A heavy electrical cabinet is carried by two people, one at each end of its flat steel top. This part is what each of them grips.

- Worst load: 460 N upward at the middle of the grip, when the cabinet is jerked up.
- It is held by two M6 socket-head screws, 115 mm apart, that come from above. Heads are 10 across and 6 high, on washers 12 across and 1.6 thick. The screws are 16 long; the fixed nuts' threads end 9.2 below the top's surface.
- The cabinet's side lies 10 mm outboard of the line through the screws, and nothing may stand out over it. The top is 150 mm from front to back, with the screws centred on it.
- A hand needs 85 mm of length and 25 mm of height under the grip.
- Indoors, 5 to 40 °C; no sharp edges.
- 6,000 a year.

The grip has to lift 460 N and feel comfortable, and 6,000 a year pays for a mould. I choose PA6 with 30% glass for its stiffness.

It is a bridge 134 long, 19 wide and 36 high, which stays 0.5 mm inside the cabinet's edge. The opening is 99 mm long at its foot and 28 high. The bar above it is 8 mm thick, rounded at 6 mm on top, and cored from below by two rows of six pockets between ribs. That keeps about 3 mm of wall, so the thick bar doesn't sink.

Each leg has a 13 mm well for screw head and washer, down to a 3.5 mm floor. With half the load on each screw, the washer presses on about 78 mm², which gives 230 / 78 = 2.9 MPa. Below the floor, the screw still reaches through the whole nut.

Everything drafts from the feet upward. The mould parts there, and the opening and pockets are formed by its core.

The mouths of the pockets and wells are rounded at 0.5 mm. Left plain, the pockets' rims would press on the fingers, and the sloping shoulder would leave each well a sharp outer lip of only about 29°. Beside a well's mouth the wall is 2.3 mm thick, so I round the handle's outer edges at 1.5 mm: the two roundings take 2 mm and stay clear of each other.

The model, in build123d:

```python
"""Handle. A bridge handle, screwed down through its legs."""

from math import radians, tan
from build123d import *

CLEAR = {3: 3.4, 4: 4.5, 5: 5.5, 6: 6.6}
DRAFT = 1
CORED_R = 0.5
HANDLE_L, HANDLE_W, HANDLE_H = 134, 19, 36
HANDLE_LEG, HANDLE_BAR = 17.5, 8
HANDLE_SLOPE, HANDLE_R, HANDLE_INNER_R = 19, 22, 5
HANDLE_EDGE_R, HANDLE_INNER_EDGE_R, HANDLE_GRIP_R = 1.5, 1.2, 6  # the first leaves room for the rounded mouth of a well
HANDLE_PITCH = 115
HANDLE_BORE = 13
HANDLE_WALL, HANDLE_FLOOR, HANDLE_RIB = 3, 3.5, 2
HANDLE_CORED, HANDLE_POCKETS, HANDLE_POCKET_R = (12, 96), (2, 6), 1
ON = (Align.CENTER, Align.CENTER, Align.MIN)
CUT = Mode.SUBTRACT


def level(part, z):
    """The edges of the level faces at this height."""
    return part.faces().filter_by(Plane.XY).filter_by_position(Axis.Z, z - 0.01, z + 0.01).edges()


def core_pin(d, length):
    """Both radii and the length of a moulded hole, which widens by its draft."""
    return d / 2, d / 2 + length * tan(radians(DRAFT / 2)), length


def mouths(walls, low, high):
    """The edges of cored walls that have both ends between these heights."""
    return walls.edges().filter_by(lambda edge: all(low - 0.01 < end.Z < high + 0.01 for end in edge.vertices()))


def handle_outline():
    with BuildSketch() as outline:
        Trapezoid(HANDLE_L, HANDLE_H, 90 - DRAFT, align=(Align.CENTER, Align.MIN))
        chamfer(outline.vertices().group_by(Axis.Y)[-1], HANDLE_SLOPE)
        fillet([v for v in outline.vertices() if v.Y > 1], HANDLE_R)
    return outline.sketch


def handle_blank():
    """The handle's outer body; the grip is rounder than the legs."""
    with BuildPart() as blank:
        extrude(Plane.YZ * handle_outline(), amount=HANDLE_W, both=True)
        with BuildSketch(Plane.XZ):
            Trapezoid(HANDLE_W, HANDLE_H + 1, 90 - DRAFT, align=(Align.CENTER, Align.MIN))
        extrude(amount=HANDLE_L, both=True, mode=Mode.INTERSECT)
        fillet([e for e in blank.edges() if e.center().Z > 1 and abs(e.center().X) > 1], HANDLE_EDGE_R)
        with BuildSketch(Plane.XZ) as grip:
            Trapezoid(HANDLE_W + 0.2, HANDLE_H + 0.1, 90 - DRAFT, align=(Align.CENTER, Align.MIN))
            fillet(grip.vertices().group_by(Axis.Y)[-1], HANDLE_GRIP_R)
        extrude(amount=HANDLE_L, both=True, mode=Mode.INTERSECT)
    return blank.part


def grip_pockets():
    """They core the grip out between ribs, and leave an even wall under its shoulders."""
    pitch = [(size + HANDLE_RIB) / count for size, count in zip(HANDLE_CORED, HANDLE_POCKETS)]
    with BuildPart() as pockets:
        with BuildSketch(Plane.XY.offset(HANDLE_H - HANDLE_BAR - HANDLE_INNER_R)):
            with GridLocations(*pitch, *HANDLE_POCKETS):
                RectangleRounded(pitch[0] - HANDLE_RIB, pitch[1] - HANDLE_RIB, HANDLE_POCKET_R)
        extrude(amount=HANDLE_INNER_R + HANDLE_BAR, taper=DRAFT)
        with BuildSketch(Plane.YZ):
            add(handle_outline())
            offset(amount=-HANDLE_WALL)
        extrude(amount=HANDLE_W, both=True, mode=Mode.INTERSECT)
        walls = pockets.faces().filter_by(lambda face: abs(face.normal_at().Z) < 0.5).edges()
        roofs = pockets.faces().filter_by(lambda face: face.normal_at().Z > 0.5).edges()
        fillet(walls & roofs, CORED_R)
    return pockets.part


with BuildPart() as handle:
    add(handle_blank())
    with BuildSketch(Plane.YZ) as opening:
        Trapezoid(HANDLE_L - 2 * HANDLE_LEG, HANDLE_H - HANDLE_BAR, 90 - 2 * DRAFT, align=(Align.CENTER, Align.MIN))
        fillet(opening.vertices().group_by(Axis.Y)[-1], HANDLE_INNER_R)
    extrude(amount=HANDLE_W, both=True, mode=CUT)
    fillet([e for e in handle.edges(Select.LAST) if e.center().Z > 1 and abs(e.center().X) > 1], HANDLE_INNER_EDGE_R)
    add(grip_pockets(), mode=CUT)
    pocket_walls = handle.faces(Select.LAST).filter_by(lambda face: abs(face.normal_at().Z) < 0.5)
    fillet(mouths(pocket_walls, HANDLE_H - HANDLE_BAR - HANDLE_INNER_R, HANDLE_H - HANDLE_BAR), CORED_R)  # they touch the fingers
    with GridLocations(0, HANDLE_PITCH, 1, 2):
        Cone(*core_pin(CLEAR[6], HANDLE_FLOOR), align=ON, mode=CUT)
        with Locations((0, 0, HANDLE_FLOOR)):
            Cone(*core_pin(HANDLE_BORE, HANDLE_H), align=ON, mode=CUT)
    fillet(level(handle, HANDLE_FLOOR).group_by(SortBy.LENGTH)[-1], CORED_R)
    well_walls = handle.faces().filter_by(GeomType.CONE).sort_by(SortBy.AREA)[-2:]
    fillet(mouths(well_walls, HANDLE_H / 2, HANDLE_H), CORED_R)  # blunts the lip under the sloping shoulder

result = handle.part
```
